Ballast for a truck's nose: six equal plates a side, twelve a truck, 720 a year. Each side's stack must weigh at least 215 kg, and no plate more than 45 kg, for our small hoist.

Take the front tie rod as datum, x backward and y outward. The M20 rods stand at x = 0 and 210 and end 390 mm above the stack's seat; washer and nut need 21 mm of that. A steered motor turns beside the stack: its outermost corner sweeps a radius of 139 mm about x = 50, y = -335. A post's rear face is at x = -57, a bulkhead at x = 284, the side wall at y = 84. Above the stack, rests for the covers stand out from that wall to y = 78. The plates are lowered from above and clamped by the nuts. They stay in a dry, closed body.

Six plates share at most 369 mm of height, so I use 60 mm plate: 360 mm in all. Flame-cut S235 needs no pattern and is denser than cast iron.

A plain rectangle of 327 x 260 mm fills the room. It runs from x = -52 to 275 and from y = -185 to 75. That leaves 5 mm to the post and 9 mm to the bulkhead and the side wall. On its way down a plate passes the rests by 3 mm. The inner edge passes 150 mm from the motor's axis, 11 mm outside its sweep. Cutting the edge to an arc would add little weight and a longer cut.

Each plate weighs 83,800 mm² x 60 mm x 7.85 g/cm³ = 39.5 kg, and a stack 237 kg. Corners have a 15 mm radius. The rod holes are 24 mm, which lets a hanging plate find both rods.

An M12 thread for a lifting eye lies over the centre of gravity. It is cut from both faces, so the same plate turns over for the other side.

The part in CadQuery (millimetres):

```python
"""Upper counterweight."""

import cadquery as cq

WEIGHT_T = {"lower": 100, "middle": 50, "upper": 60}
WEIGHT_BACK = -615
WEIGHT_Y = 410
UPPER_WEIGHT_Y = 150
UPPER_WEIGHT_X = -942
LIFTING_EYES, EYE_THREAD = {"lower": (-806, 277), "middle": (-835, 317), "upper": (-778, 279)}, (12, 22)  # over each plate's centre of gravity
RODS = (-890, -680)
ROD_Y = 335
ROD_HOLE = 24
PITCH = {3: 0.5, 4: 0.7, 5: 0.8, 6: 1, 8: 1.25, 10: 1.5, 12: 1.75, 16: 2, 20: 2.5}


def make_upper_counterweight():
    """Reaches in to 11 from the motor's sweep. The front tie rod stands at x = -890, y = 335; z = 0 is halfway up the plate."""
    t, (eye, deep) = WEIGHT_T["upper"], EYE_THREAD
    top = cq.Workplane("XY", origin=(0, 0, t / 2))
    bottom = cq.Workplane("XY", origin=(0, 0, -t / 2))
    plate = (
        cq.Workplane("XY", origin=(UPPER_WEIGHT_X, UPPER_WEIGHT_Y, 0))
        .box(WEIGHT_BACK - UPPER_WEIGHT_X, WEIGHT_Y - UPPER_WEIGHT_Y, t, centered=(False, False, True))
        .edges("|Z")
        .fillet(15)
    )
    # For the rods, and in both faces for a lifting eye; the tap drill goes through.
    return (
        plate.copyWorkplane(top)
        .pushPoints([(x, ROD_Y) for x in RODS])
        .hole(ROD_HOLE)
        .copyWorkplane(top)
        .pushPoints([LIFTING_EYES["upper"]])
        .cboreHole(eye - PITCH[eye], eye, deep)
        .copyWorkplane(bottom)
        .pushPoints([LIFTING_EYES["upper"]])
        .circle(eye / 2)
        .extrude(deep, combine="cut")
    )


result = make_upper_counterweight()
```
